This housing closes one end of an oil-filled conveyor drum and carries it on a fixed shaft, with 25 kN of belt load, in dust and water jets. Measured outward from its seat on a welded ring, it meets the ring's 330 mm bore and twelve M10 threads on a 352 mm circle, the shell's 384 mm bore, a 60 x 130 x 31 ball bearing from -12 to 19 mm, and two 70 x 90 x 10 shaft seals beyond that, which must be renewable from outside. A fixed bracket stands at 60 mm, fixed ribs inside slope from -21 mm at radius 46 to -45 mm at radius 121, oil is filled and drained here through M20 x 1.5 plugs, and 600 housings are needed a year.

Cast iron, sand-cast, suits a ribbed dish at 600 a year, and the stress is low: 25,000 N / (156 x 14 mm) is about 11 MPa across the web at the bearing boss. The bearing's middle lies some 20 mm inboard of the web there, so the load also tilts the boss. Six 10 mm ribs inside the dish stiffen it.

The spigot has 0.14 mm of play and the rim 0.3, so the spigot does the centring. An O-ring groove in the spigot keeps oil from the screw holes, which lie outside it. A second groove in the rim seals against the shell.

The bearing sits between a shoulder and a snap ring. The seals' 90 mm bore opens outward and is 22 mm deep, so both seals come out without moving the housing. Two bosses, 115 mm from the axis and between ribs, give the oil plugs flat faces. Two M10 threads jack the housing off its ring.

The part in CadQuery (millimetres):

```python
"""Motor end housing."""

import math

import cadquery as cq

EDGE = 1
MAIN_PRESS = 0.03
CAST_FILLET = 3
CAST_ROUND = 4
CLEAR = {5: 5.5, 6: 6.6, 8: 9, 10: 11}  # ISO 273 medium
COUNTERBORE = {6: 11, 8: 14, 10: 18}  # for ISO 4762 heads
MAIN_BEARING = (60, 130, 31)  # 6312-2RS
SNAP_RING = {37: (1.5, 38.2, 1.6, 2.3, 8), 130: (2.5, 132.3, 2.7, 4, 16)}  # type SB by bore: thickness, groove diameter, groove width, back, gap
SHELL_BORE = 384
SEAT_X = 330  # where each end housing bears on its ring
RING_BORE = 330
END_SCREWS, END_CIRCLE, END_FROM, END_SCREW_SEAT = 12, 352, 15, 11  # M10
JACK_ANGLES = (90, 270)
END_RIM_W, END_FLAT_D, END_SPIGOT_L = 22, 320, 14
END_RIM_PLAY, END_PILOT_PLAY = 0.3, 0.14  # in the shell; in the end ring, H8/f7
END_HUB_D, END_HUB_H, END_CONE_H = 120, 50, 33
END_DISH_D, END_WEB, END_BOSS_D, END_BOSS_L, END_RIBS, END_RIB_T = 272, 14, 156, 22, 6, 10
RIM_O_RING, RIM_O_RING_Z = (375, 5.7, 7.2), 11.5  # bore, cord, groove width
SPIGOT_O_RING = (324, 4, 5.4)
MAIN_BEARING_X = 318
MAIN_SHOULDER_D = 116
SEAL, SEAL_X, SEAL_STOP_D = (70, 90, 10), 358, 82  # DIN 3760
OIL_PORT_D = 20
OIL_PORT_R = 115
OIL_BOSS_D = 34
OIL_BOSS_Z = 30


def outline(*corners):
    """A closed outline through (r, z) corners. A third number rounds the corner, or chamfers it if negative."""
    points = [c[:2] for c in corners]
    sketch = cq.Sketch().polygon(points + points[:1])
    for r, z, size in (c for c in corners if len(c) == 3):
        corner = sketch.reset().vertices(cq.selectors.NearestToPointSelector((r, z, 0)))
        sketch = corner.fillet(size) if size > 0 else corner.chamfer(-size)
    return sketch.reset()


def turned(section):
    """The section revolved about z."""
    return cq.Workplane("XZ").placeSketch(section).revolve(360, (0, 0, 0), (0, 1, 0))


def groove(d, floor_d, z0, z1):
    """The corners of a square groove, for an outline that runs from z0 to z1."""
    return (d / 2, z0), (floor_d / 2, z0), (floor_d / 2, z1), (d / 2, z1)


def snap_ring_groove(d, z):
    """The groove of a snap ring that ends at z."""
    _, floor_d, width, *_ = SNAP_RING[round(d)]
    return groove(d, floor_d, z - width, z)


END_CONE = (END_HUB_D / 2 + 1, END_CONE_H, 6), (END_FLAT_D / 2, END_RIM_W)  # outside, as cast
END_DISH = (END_DISH_D / 2 - 1, END_RIM_W + 3 - END_WEB, 6), (END_BOSS_D / 2 + 1.5, END_CONE_H - 2 - END_WEB, 6)  # inside, as cast


def end_housing_section():
    """From its seat on the end ring outward, with an O-ring in its spigot."""
    rim_d, spigot_d = SHELL_BORE - END_RIM_PLAY, RING_BORE - END_PILOT_PLAY
    bearing_z, seal_z = MAIN_BEARING_X - SEAT_X, SEAL_X - SEAT_X
    bore_r, shoulder_z = (MAIN_BEARING[1] - MAIN_PRESS) / 2, bearing_z + MAIN_BEARING[2]
    spigot_groove = groove(spigot_d, SPIGOT_O_RING[0], (SPIGOT_O_RING[2] - END_SPIGOT_L) / 2, (-SPIGOT_O_RING[2] - END_SPIGOT_L) / 2)
    return outline(
        (SEAL[1] / 2, END_HUB_H, -EDGE), (END_HUB_D / 2, END_HUB_H, -EDGE), *END_CONE,
        (rim_d / 2, END_RIM_W, -3), *groove(rim_d, RIM_O_RING[0], RIM_O_RING_Z + RIM_O_RING[2] / 2, RIM_O_RING_Z - RIM_O_RING[2] / 2), (rim_d / 2, 0, -EDGE),
        (spigot_d / 2, 0), *spigot_groove, (spigot_d / 2, -END_SPIGOT_L, -EDGE),
        (END_DISH_D / 2, -END_SPIGOT_L), *END_DISH, (END_BOSS_D / 2, -END_BOSS_L),
        (bore_r, -END_BOSS_L, -EDGE), *snap_ring_groove(2 * bore_r, bearing_z), (bore_r, shoulder_z),
        (MAIN_SHOULDER_D / 2, shoulder_z), (MAIN_SHOULDER_D / 2, seal_z - 5), (SEAL_STOP_D / 2, seal_z - 5), (SEAL_STOP_D / 2, seal_z), (SEAL[1] / 2, seal_z))


def at_rib_root(edge):
    """Whether the edge is where a rib meets the dish."""
    center = edge.Center()
    pitch = 360 / END_RIBS
    off_rib = abs(math.degrees(math.atan2(center.y, center.x)) % pitch - pitch / 2)
    return edge.geomType() != "LINE" and math.hypot(center.x, center.y) > MAIN_SHOULDER_D / 2 and off_rib < 6


def at_boss_root(edge):
    """Whether the edge is where an oil boss meets the cone."""
    return edge.geomType() not in ("LINE", "CIRCLE") and edge.Center().z > END_RIM_W


def ribbed(section):
    """An end housing of this section, with the ribs inside its dish."""
    bottom, top = -END_SPIGOT_L / 2, END_RIM_W - 2
    half = END_RIB_T / 2
    top_half = half + (top - bottom) * math.tan(math.radians(2))
    rib = (
        cq.Workplane("YZ", origin=((END_BOSS_D - END_RIB_T) / 2, 0, 0))
        .placeSketch(outline((-half, bottom, CAST_ROUND), (half, bottom, CAST_ROUND), (top_half, top), (-top_half, top)))
        .extrude((END_DISH_D - END_BOSS_D) / 2 + END_RIB_T)
    )
    housing = turned(section)
    for k in range(END_RIBS):
        housing = housing.union(rib.rotate((0, 0, 0), (0, 0, 1), (180 + 360 * k) / END_RIBS))
    return housing.edges().filter(at_rib_root).fillet(CAST_FILLET)


oil_boss = turned(
    outline((0, 0), (OIL_BOSS_D / 2, 0), ((OIL_BOSS_D + END_WEB) / 2, -END_WEB / 2), (0, -END_WEB / 2))
).translate((OIL_PORT_R, 0, OIL_BOSS_Z))

casting = (
    ribbed(end_housing_section())
    .union(oil_boss)
    .union(oil_boss.rotate((0, 0, 0), (0, 0, 1), 180))
    .edges().filter(at_boss_root).fillet(2)
)

rim_face = cq.Workplane("XY", origin=(0, 0, END_RIM_W))
boss_face = cq.Workplane("XY", origin=(0, 0, OIL_BOSS_Z))

result = (
    casting
    .copyWorkplane(rim_face)
    .polarArray(END_CIRCLE / 2, END_FROM, 360, END_SCREWS)
    .cboreHole(CLEAR[10], COUNTERBORE[10], END_RIM_W - END_SCREW_SEAT)
    # jack threads
    .copyWorkplane(rim_face)
    .polarArray(END_CIRCLE / 2, JACK_ANGLES[0], 360, len(JACK_ANGLES))
    .hole(10)
    # filler and drain
    .copyWorkplane(boss_face)
    .polarArray(OIL_PORT_R, 0, 360, 2)
    .hole(OIL_PORT_D)
)
```
